This insulator carries a 10 kV conductor through the earthed steel lid of an oil-filled transformer.

- Lid: 8 mm thick with a 74 mm hole. A 4 mm gasket, 70.4 mm inside and 106 mm outside, lies between lid and insulator. Its top is the datum.
- Four M10 studs stand on a 123 mm circle. A 6 mm clamp plate presses the insulator down. Its 67 mm hole is open to one side by a slot as wide, so that it slides in under the sheds.
- A 12 mm stem runs through the middle. Its 22 mm head, 7 mm thick, pulls up against the lower end, and a cap 46 mm across flats seals on the upper end.
- Rated 12 kV, 75 kV impulse, 23 A.
- Above the lid: at least 125 mm of air and 240 mm of creepage, in damp, dusty air.
- Below: hot oil, with earthed steel 189 mm under the datum.
- 900 a year.

Dust and damp decide the upper half: current creeps along a dirty surface long before it jumps through air. The body stands 240 mm above the gasket and has three sheds of 140 mm diameter on a 64 mm core. They stretch the path from clamp to cap to about 400 mm, against the 240 mm asked. Straight up, the cap stays some 200 mm from the stud tips.

Glazed porcelain stands hot oil below and surface discharges above, and it is strong in compression, which is how the stem and the clamp load it. It is turned while green, then glazed and fired.

The collar is 108 mm across, which covers the gasket and clears the studs by 2.5 mm. It is 22 mm thick under the clamp. A 70 mm spigot fills the lid's hole with 2 mm to spare all round. The foot tapers to 56 mm and ends 100 mm down, so the stem's head stays 82 mm above the earthed steel. The 13 mm bore passes the stem freely.

The clamp sets the core's thickness. Firing can leave porcelain some 2% off its size, and a 66 mm core then becomes 67.3 mm, which won't enter the 67 mm slot. At 64 mm, 2% over is 65.3 mm, which leaves 1.7 mm to spare.

The model, in build123d:

```python
"""HV porcelain."""

from build123d import *

HV_PORCELAIN = (-100, 240)
HV_COLLAR = 22
WAY = {"X": Vector(1, 0, 0), "Y": Vector(0, 1, 0), "Z": Vector(0, 0, 1)}


def outline(corners):
    """A polygon; a third number rounds that corner."""
    if sum(a[0] * b[1] - a[1] * b[0] for a, b in zip(corners, corners[1:] + corners[:1])) < 0:
        corners = corners[::-1]
    with BuildSketch() as sketch:
        Polygon(*(c[:2] for c in corners), align=None)
        for u, v, r in (c for c in corners if len(c) == 3):
            fillet(sketch.vertices().sort_by_distance((u, v, 0))[0], r)
    return sketch.sketch


def turned(profile, axis="Z", at=(0, 0, 0), mode=Mode.ADD):
    """Revolves a profile of (radius, height) about an axis."""
    plane = Plane(at, (1, 0, 0), (0, -1, 0) if axis == "Z" else (0, 0, 1))
    revolve(plane * outline(profile), Axis(at, WAY[axis]), mode=mode)


low, high = HV_PORCELAIN
sheds = [p for z in (95, 145, 195) for p in ((32, z, 5), (70, z - 6, 3), (70, z + 4, 3), (32, z + 24, 8))]  # the core enters the clamp's slot even if fired 2% over
with BuildPart() as body:  # bushing 12/250
    turned([(6.5, low), (28, low, 4), (35, -30), (35, 0), (54, 0, 2), (54, HV_COLLAR, 2), (32, HV_COLLAR), *sheds, (32, high, 4), (6.5, high)])

result = body.part
```
